Each of six vacuum cups on a glass lifter slides on a 20 mm steel stem, so 1,200 guides are needed a year. The guide sits in a 25 mm hole through both walls of a 45 mm square steel tube. From the tube's rear face, the cup's back rests 100 mm forward and its gripping face 142. The cup must give way by 15 mm toward the tube, against a spring of 36 mm outside and 29 inside diameter that needs 51 mm behind the cup at rest, and then meet a firm stop. An upright pane can hang up to 0.8 kN on one cup, across the stem. Rain reaches it, and nobody will grease it regularly.

One turned piece can guide the stem, seat the spring and stop the cup. Phosphor bronze slides on steel with little grease and doesn't rust.

The shank is 25.08 mm, a press fit in both tube walls. A collar, 38 mm across and 4 thick, lies against the tube's front and carries the spring, 51 mm from the cup. Beyond it a 27 mm nose runs up inside the spring with 1 mm to spare all round. It ends 85 mm from the tube's rear face, so the cup lands on it after exactly 15 mm.

The nose also lengthens the guide. Held over 85 mm, a 0.8 kN cup load gives 0.8 × 142 / 85 = 1.3 kN at the nose, which bends the shank at the tube's face with about 60 MPa. The bore is 20.2 mm, loose enough to slide with some dirt in it, and chamfered at both ends.

The part in build123d (millimetres):

```python
"""Stem bush."""

from functools import cache
from build123d import *

SQUARE = (45, 45, 2)  # the steel tube: width, height, wall
RAIL_FRONT = 333
CUP_FACE = 385
CUP_H = 42
STEM_D = 20
STEM_BUSH_D = 25
CUP_TRAVEL = 15
RAIL_BACK = RAIL_FRONT - SQUARE[0]
BAR_BACK = RAIL_BACK - SQUARE[0]
CUP_BACK = CUP_FACE - CUP_H


def turned(*profile, mode=Mode.ADD):
    """A profile of (radius, z), revolved about Z."""
    with BuildSketch(Plane.XZ) as half:
        Polygon(*profile, align=None)
    revolve(half.sketch, Axis.Z, mode=mode)


SPRING_SEAT = SQUARE[0] + 4
STEM_LONG = CUP_BACK - BAR_BACK


def stem_bush_profile():
    """Pressed through the bar; its collar seats the spring and its nose stops the cup."""
    seat, nose, bore, long = (STEM_BUSH_D + 0.08) / 2, 13.5, STEM_D / 2 + 0.1, STEM_LONG - CUP_TRAVEL
    return ([(seat - 0.5, 0), (seat, 1), (seat, SQUARE[0]), (19, SQUARE[0]), (19, SPRING_SEAT), (nose, SPRING_SEAT), (nose, long - 1), (nose - 1, long)],
            [(bore + 0.5, 0), (bore, 0.5), (bore, long - 0.5), (bore + 0.5, long)])


@cache
def make_stem_bush():
    outside, inside = stem_bush_profile()
    with BuildPart() as bush:
        turned(*outside, *inside[::-1])
    return bush.part


result = make_stem_bush()
```
